A flat coil, 7 mm inside, 14 mm outside and 2.5 mm high, senses the height of a spinning steel nut and must be held 1 mm from the nut's end face by this part. It enters the 18 mm bore of a magnet body from behind: with the body's rear face as datum, the nut's end lies 4.4 mm inside the bore, and behind the datum there are 6.2 mm to the housing's cover, of which the coil's two leads need 3 mm. The coil carries an alternating current of 0.02 A, the place is under vacuum and warms to about 65 °C, and 600 are needed a year.

Metal next to the coil would carry eddy currents and dull the signal, so the holder is plastic. PEEK gives off little gas in vacuum, keeps its size at 65 °C and turns well; 600 pieces do not pay for a mould.

A 24 mm flange, 2 mm thick, stops against the body's rear face and fixes the height. A 17.9 mm plug centres the part in the 18 mm bore with room for glue, and its top is the coil's seat. That seat stands 0.9 mm above the flange: 0.9 + 2.5 + 1 = 4.4 mm, the distance to the nut.

A 6.9 mm post as tall as the coil centres it. The leads leave through a 4 mm hole, 6 mm off the axis, which opens under the winding and clears the post by 0.55 mm.

The part in build123d (millimetres):

```python
"""Sensor bobbin."""

from build123d import *

GLUE = 0.05
LOWER_LIP_D = 18
AXIAL_GAP = 0.4
DISC_T = 4
NUT_H = 8
YOKE_Z = 26
LOWER_YOKE_H = 12
LEAD_HOLE = 4
BOBBIN_D, BOBBIN_T, PICKUP, PICKUP_H, PICKUP_GAP = 24, 2, (7, 14), 2.5, 1
DISC_Z = YOKE_Z - AXIAL_GAP - DISC_T
GAP_RING_Z, NUT_Z = DISC_Z - AXIAL_GAP, DISC_Z - NUT_H
BOBBIN_Z, PICKUP_Z, PICKUP_LEAD_Y = GAP_RING_Z - LOWER_YOKE_H, NUT_Z - PICKUP_GAP - PICKUP_H, -6
UPWARD = (Align.CENTER, Align.CENTER, Align.MIN)


def boss(d, z0, z1, mode=Mode.ADD):
    with Locations((0, 0, min(z0, z1))):
        Cylinder(d / 2, abs(z1 - z0), align=UPWARD, mode=mode)


def bore(d, z0, z1):
    boss(d, z0, z1, Mode.SUBTRACT)


seat = PICKUP_Z - BOBBIN_Z
with BuildPart() as part:
    boss(BOBBIN_D, -BOBBIN_T, 0)
    boss(LOWER_LIP_D - 2 * GLUE, 0, seat)
    boss(PICKUP[0] - 2 * GLUE, 0, seat + PICKUP_H)
    with Locations((0, PICKUP_LEAD_Y)):
        bore(LEAD_HOLE, -BOBBIN_T, seat)

result = part.part
```
